Needed: 600 bearing bushes a year for the tilt axis of a welding positioner that is hired out and seldom looked after. All distances run along the axis from the housing's open face.

- Housing: steel, bore 31 mm, 19.5 mm deep with a closed end. Its face is 45 mm across.
- Journal: steel, 24.9 mm, reaching 18 mm into the housing. Its 30 mm shoulder stops 2.4 mm short of the face.
- The shoulder must never rub on the housing.
- Oil comes down a 3 mm way from straight above, 13 mm in.
- Load: 1.6 kN radial. The motion is a slow quarter turn, by hand, a few times a day.

Slow swings under load with little oil suit phosphor bronze on steel. Taking 20 mm of bearing length, the pressure is 1,600 / (25 x 20) = 3.2 MPa, which is low for it.

The bush is turned and bored from cored bar in one chucking, so bore and outside run true. It is 31.05 mm outside, a 0.05 press in the housing, and bored 25, which leaves the journal at least 0.05 mm once pressing has closed the bore. The wall is 3 mm.

A flange 38 across and 2 thick lies on the housing's face. It meets the 30 mm shoulder after 0.4 mm of end play, so bronze and not the housing takes any side push. The body goes 19 mm in and stops 0.5 short of the closed end, so the flange always seats.

The oil hole is 4 mm against the housing's 3, which forgives a bush pressed in slightly turned. It goes through the upper wall only.

CAD program (FreeCAD, mm):

```python
"""Pivot bush. z runs into the housing, whose open face lies at z = -4; y points up."""

import FreeCAD as App
import Part
from FreeCAD import Vector

PLATE = 4  # from the housing's open face to z = 0
EDGE = 0.5  # lead-in chamfer
BOSS_T = 18
JOURNAL, BUSH_D, BUSH_FLANGE, BOSS_FLOOR = 25, 31, 2, 15.5


def contour(start, steps, edge=EDGE, inside=False):
    """Corners (radius, z) of turned steps (diameter, z where it ends), each outer corner chamfered."""
    way, points = -1 if inside else 1, []
    radii = [1e3 * inside, *(d / 2 for d, _ in steps), 1e3 * inside]
    for k, (z0, z1) in enumerate(zip([start, *(z for _, z in steps)], (z for _, z in steps)), 1):
        r = radii[k]
        first, last = (max(min(edge, 0.5 * way * (r - radii[j]), 0.4 * (z1 - z0)), 0) for j in (k - 1, k + 1))
        points += [(r - way * first, z0), (r, z0 + first)] if first else [(r, z0)]
        points += [(r, z1 - last), (r - way * last, z1)] if last else [(r, z1)]
    return points


def half_section(points):
    corners = [Vector(r, 0, z) for r, z in points]
    return Part.Face(Part.makePolygon(corners + corners[:1]))


def turned(start, outside, inside, edge=EDGE):
    """Half section of a turned piece."""
    bore = contour(start, inside, edge, True)
    return half_section(contour(start, outside, edge) + bore[::-1])


OIL_WAY = 3
BUSH = (-PLATE - BUSH_FLANGE, [(BUSH_D + 7, -PLATE), (BUSH_D + 0.05, BOSS_FLOOR - 0.5)], [(JOURNAL, BOSS_FLOOR - 0.5)])

bush = turned(*BUSH).revolve(Vector(0, 0, 0), Vector(0, 0, 1), 360)
bush = bush.cut(
    Part.makeCylinder((OIL_WAY + 1) / 2, BUSH_D / 2, Vector(0, BUSH_D / 2 + 1, BOSS_T / 2), Vector(0, -1, 0))
)

result = bush
Part.show(result)
```
